Needed: 1,200 rods a year that guide a cart's wheel up and down. Each is fixed in a sliding block and runs in two plain bushes on the frame.

- Datum: the axis of an M5 set screw in the block, z up. The block grips the rod from z = −14 to +14 in a 12 mm bore.
- With the wheel fully down, the upper bush (12 mm bore) lies at z = 64 to 79, flush with its housing's top. The rod must not stand above that.
- The lower bush lies at z = −16 to −28, with a wiper below it to −31.
- Block and rod rise 15 mm from there; bushes and wiper must stay filled.
- Side load: up to 1.1 kN at the upper bush and 1.8 kN at the lower. The springs bear on the block, not on the rod.
- The rod must draw out again after years of use. Dusty floor below.

The length follows from the travel. The top end lies at z = 79. The bottom end must still fill the wiper after a 15 mm rise, so it lies at −31 − 15 = −46. That makes 125 mm.

Bending is worst where the rod leaves the block, 57.5 mm below the upper bush's middle: 1,100 × 57.5 = 63 N m. On an 11.955 mm rod that is about 380 MPa, which calls for a hardened steel. So it is bearing steel 100Cr6, turned, hardened and ground. Hard chrome resists rust and wear where wiper and bushes run. The steel is ground to 11.955 mm, 0.045 mm under the bore, and 0.01 mm of chrome all round brings it to 11.975 mm. That is f7, a running fit with 0.025 mm of play.

A groove 5.2 mm wide, turned down to 11.3 mm, takes the set screw. It fixes the height, and any burr that the screw raises stays below the surface, so the rod still draws out. Both ends have 0.5 mm chamfers, which lead it into the bushes.

The part in FreeCAD (millimetres):

```python
"""Guide rod. Its lower end lies on z = 0, and the set screw's axis, the brief's datum, at z = 46."""

import FreeCAD as App
import Part
from FreeCAD import Vector

TRAVEL = 15  # suspension
LEAD_IN = 0.5
BOX_H = 104
BOX_BELOW = 30  # its underside below the wheel's axis, with the wheel fully down
BOTTOM_T = 7
FRAME_Z = BOTTOM_T - BOX_BELOW
ROD_D = 12
ROD_PLAY, ROD_GROOVE_D, ROD_GROOVE_W = 0.045, 11.3, 5.2  # f7 once it is chromed, and the groove for its set screw
BUSH_FLANGE_T = 5
BUSH_SUNK = 4
ROD_TOP = BOX_H - BOX_BELOW + BUSH_FLANGE_T - BUSH_SUNK
ROD_L = ROD_TOP + BOX_BELOW + BUSH_FLANGE_T + TRAVEL
PAD_H = 5
CARRIER_UNDER, SPRING_SEAT = FRAME_Z + PAD_H, 10
SET_SCREW_Y = (CARRIER_UNDER + SPRING_SEAT) / 2
ROD_GROOVE_Z = ROD_L - ROD_TOP + SET_SCREW_Y

rod = Part.makeCylinder((ROD_D - ROD_PLAY) / 2, ROD_L)
rod = rod.makeChamfer(LEAD_IN, [e for e in rod.Edges if isinstance(e.Curve, Part.Circle)])

groove_base = Vector(0, 0, ROD_GROOVE_Z - ROD_GROOVE_W / 2)
groove = Part.makeCylinder(ROD_D, ROD_GROOVE_W, groove_base).cut(
    Part.makeCylinder(ROD_GROOVE_D / 2, ROD_GROOVE_W, groove_base)
)
rod = rod.cut(groove)

result = rod
Part.show(result)
```
